- Keeps the cell of a small toy quadcopter from shifting in flips and falls.
- The cell is a soft foil pouch, 20 x 17 x 9 mm, with a 2 mm protection board at one end. It weighs 5.5 g.
- It lies flat over the floor of a plastic cover, with 0.5 mm between the two. The floor's pocket is 26.8 x 18 mm, and the pouch's centre is 2.9 mm from the pocket's, along its length.
- The pouch warms up in use and may swell a little. Nothing hard or sharp may press on it.
- 200,000 a year.

A clip or rib would press on the foil, so the cell is stuck down on something soft. Double-sided foam tape, 0.5 mm thick, fills the gap and holds the cell without another part.

The pad measures 13 x 14 mm. Centred under the pouch, it stays 3.5 mm inside its ends and 1.5 mm inside its sides, so a cell placed slightly off still covers it and no glue lies bare. That leaves about 180 mm² of bond. The cell's weight is 0.054 N, and at a hundred times that the bond sees only 0.03 MPa. A fall onto a hard floor can ask more and is to be tested.

It is die cut from tape, which sets the thickness and leaves only the outline to choose. The corners have a 0.8 mm radius, since square ones peel first.

CAD program (CadQuery, mm):

```python
"""Cell pad."""

import cadquery as cq

CELL_PAD, FOAM_CORNER = (13, 14, 0.5), 0.8


def foam_piece(length, width, thick):
    return (
        cq.Workplane("XY")
        .box(length, width, thick, centered=(True, True, False))
        .edges("|Z")
        .fillet(FOAM_CORNER)
    )


result = foam_piece(*CELL_PAD)
```
